- A rub strip for the front of a workshop machine, about half a metre above the floor, where trolleys and knees touch it.
- It lies flat on a 2 mm steel panel, 1716 mm long, and should cover the panel's full length.
- The panel offers nine M4 threads on one line, at 205 mm pitch, the fifth in the middle. The line is 15 mm below the panel's top edge; the strip must not stand above that edge.
- It must come off from the front when damaged.
- Dry indoor air with lint; visible, so it needs a clean surface.
- One per machine, 300 a year.

A plain bar does this job. I take S235 flat bar, 30 × 4 mm, saw it to 1716 mm, drill it in a jig, brush all its edges, those of the holes too, to a 0.3 mm break, and then powder coat it. Left square, the sawn ends and the front edges would be sharp where knees touch them, and the powder would lie thin there. The program draws the edges square and gives the break as a note.

With the screw line 15 mm below the panel's edge, a 30 mm bar is centred on its screws and ends flush with that edge. At 4 mm it is twice as thick as the panel behind, which backs it over its whole length, so a knock is spread before it reaches the sheet.

The nine holes are 4.5 mm for M4 screws, which leaves 0.25 mm all round as drilled. A powder coat of about 0.08 mm in the holes brings that down to 0.17 mm for pitch errors along the row. No folding or welding is needed, and a bent strip is replaced by undoing nine screws.

CAD program (OpenSCAD, mm):

```openscad
// Apron strip. The origin is its middle, on the screw line, 15 mm below the panel's top edge; x runs along the strip, z up.

$fn = 96;

trim_h = 30;
trim_t = 4;
trim_screws = [for (k = [-4:4]) 205 * k];
// all edges are brushed to 0.3 before coating; drawn square
member_x = 858;
eps = 0.01;

// Holes of diameter d through the strip's thickness, at each x on the screw line.
module holes(d, xs) {
    for (x = xs)
        translate([x, 0, 0])
            rotate([90, 0, 0])
                cylinder(d = d, h = trim_t + 2 * eps, center = true);
}

difference() {
    cube([2 * member_x, trim_t, trim_h], center = true);
    holes(4.5, trim_screws);
}
```
